- Passes thrust from a ball bearing's inner ring to a thrust bearing, inside a live centre.
- In front: ball bearing, inner ring 12 bore and 17.1 outside. Its outer ring starts at 17.7 and stands still.
- Behind: the turning washer of a thrust bearing, 24 across, with its balls on a 17 mm circle.
- The gap between them is 2 mm, but varies by hundredths from one assembly to the next.
- The ball bearing has a little end play. Its balls must carry none of the thrust.
- Inside: a 12.01 mm spindle. Outside: a still bore of 24.5.
- Up to 4,200 N, turning at up to 2,000 rpm in grease.
- 3,000 a year.

Two diameters pull against each other. The front may touch only the inner ring, below 17.1 mm, yet the washer behind wants support past its ball circle at 17. So the ring is stepped: a 16.5 mm land, 0.5 high, on a 20 mm disc. The disc clears the still outer ring by that 0.5.

The bore is 12.1, a free fit on the spindle. The land has 99 mm², so 4,200 N gives 42 N/mm². Plain C45 carries that without hardening.

It is turned from bar and both faces are ground parallel. Thickness is 2 mm nominal, but each ring is ground to its own assembly, up to 0.03 over the gap measured. That moves the inner ring slightly forward within the ball bearing's end play, and the thrust bearing takes the whole load.

CAD program (build123d, mm):

```python
"""Backing ring."""

from build123d import *

BACKING_D, BACKING_BORE, BACKING_T, LAND_D, LAND_H = 20, 12.1, 2, 16.5, 0.5
UP = (Align.CENTER, Align.CENTER, Align.MIN)

with BuildPart() as ring:
    Cylinder(LAND_D / 2, LAND_H, align=UP)
    with Locations((0, 0, LAND_H)):
        Cylinder(BACKING_D / 2, BACKING_T - LAND_H, align=UP)
    Hole(BACKING_BORE / 2)

result = ring.part
```
